Behind the plastic skin of a cart's right cargo door sits a structural inner panel. It ties hinges, lock and skin together. Measure back from the front edge of the frame's opening and up from the cargo floor.

- Opening: 474 mm long and 279 mm high. Shut, the panel may reach into it.
- The skin's inner face is 3 mm inside the body's surface. Leave 1.5 mm for the bond.
- Two hinge arms, each held by two M4 fixings 38 and 106 mm back, at heights of 59 and 219 mm.
- Lock striker: two M4 fixings 454 mm back, at heights of 83 and 95 mm.
- A finger pocket fills 431.5 to 470.5 mm back, from 106 to 198 mm up.
- The open door may be pushed with 100 N, 534 mm from the hinge line.
- Damp air; 100 a year.

Plastic skin alone would flex between hinges and lock, so this panel must be stiff and flat. I laser-cut 3 mm 5052 aluminium, which bends without cracking and resists damp, and fold it into a shallow channel.

It is 461 mm long and 268 mm high, which leaves at least 5 mm to the opening all round. The top and bottom edges turn 24 mm inward and give the stiffness along the door.

Six 4 mm holes take press-in M4 studs, so no screw heads lie under the bond. The front studs lie 72 mm behind the hinge line, so pushing the open door makes 100 N x 462 mm = 46 Nm about them. Shared by two arms with studs 68 mm apart, it pulls each arm's rear stud with about 340 N, which has to be tested in this sheet.

The arms set the sheet's thickness. Midway between its studs each arm carries 21 Nm, which twists the flat sheet, 118 mm wide, between arm and fold. In 1.5 mm sheet that would make 3 x 21,400 / (118 x 1.5²) = 240 MPa of shear, and 5052 yields at about 110. In 3 mm sheet it is 3 x 21,400 / (118 x 3²) = 60 MPa, for some 0.3 kg more.

The thicker sheet brings the seats of arms and striker 1.5 mm further inward. The arms' designer is asked to make their feet 1.5 mm thinner, and the striker's designer to set its bolt slot 1.5 mm nearer the seat. The striker's studs are 12 mm long, as sheet, striker and lock nut take 3 + 2 + 5 = 10 mm.

A notch in the rear edge clears the finger pocket by 1.5 to 2 mm. A large window with 25 mm corners saves weight and leaves a flat band round it for the bond.

CAD program (OpenSCAD, mm):

```openscad
// Right door liner, placed as in the cart: x points to the cart's left, y to its tail, z up from the ground.
// The opening's front edge lies at y = -174, the cargo floor at z = 375, the body's surface at x = -250.

$fn = 96;
eps = 0.1;

BODY_X = 250;
SKIN = 3;
HANDLE_AT = [283, 527];
HANDLE_W = 17;
HANDLE_H = 82;
TAPE = 1.5;
BAR = 20;
HOOP_Y = [-184, 310];
POST_FRONT = HOOP_Y[1] - BAR / 2;
LINER_T = 3;  // 1.5 would yield between the hinge arms and the folds
HINGE_Y = -208;
HINGE_STUDS = [72, 140];
DOOR_HINGES = [434, 594];
LOCK_Z = 444;
BOLT_Y = 20;
STRIKER_STUDS = [14, 26];
LINER_Y = [-168, 293];
DOOR_LINER_Z = [380, 648];
LINER_FLANGE = 24;
POCKET_HOOK = 12;

LINER_STUDS = [for (u = HINGE_STUDS) HINGE_Y + u];

low = DOOR_LINER_Z[0];
high = DOOR_LINER_Z[1];
front = LINER_Y[0];
back = LINER_Y[1];
face = -(BODY_X - SKIN - TAPE);

// A rectangle with rounded corners between two opposite corners.
module box(u0, u1, v0, v1, r) {
    offset(r = r)
        translate([u0 + r, v0 + r])
            square([u1 - u0 - 2 * r, v1 - v0 - 2 * r]);
}

// The section of the bent sheet (x, z): a web with a flange at each end; the inside radius equals the thickness.
module section() {
    intersection() {
        difference() {
            box(face, face + 2 * LINER_FLANGE, low, high, 2 * LINER_T);
            box(face + LINER_T, face + 3 * LINER_FLANGE, low + LINER_T, high - LINER_T, LINER_T);
        }
        translate([face - 1, low - 1])
            square([LINER_FLANGE + 1, high - low + 2]);
    }
}

// Extrudes a (y, z) outline through the web.
module through_web() {
    translate([face - eps, 0, 0])
        rotate([90, 0, 90])
            linear_extrude(LINER_T + 2 * eps)
                children();
}

module right_door_liner() {
    difference() {
        translate([0, back, 0])
            rotate([90, 0, 0])
                linear_extrude(back - front)
                    section();

        through_web() {
            box(-50, 235, low + 32, high - 32, 25);

            box(HANDLE_AT[0] - HANDLE_W - POCKET_HOOK + 2, back + 10,
                HANDLE_AT[1] - HANDLE_H / 2 - 7, HANDLE_AT[1] + HANDLE_H / 2 + 7, 4);

            for (y = LINER_STUDS, z = DOOR_HINGES)
                translate([y, z])
                    circle(d = 4);

            for (w = STRIKER_STUDS)
                translate([POST_FRONT - BOLT_Y, LOCK_Z + w])
                    circle(d = 4);
        }
    }
}

right_door_liner();
```
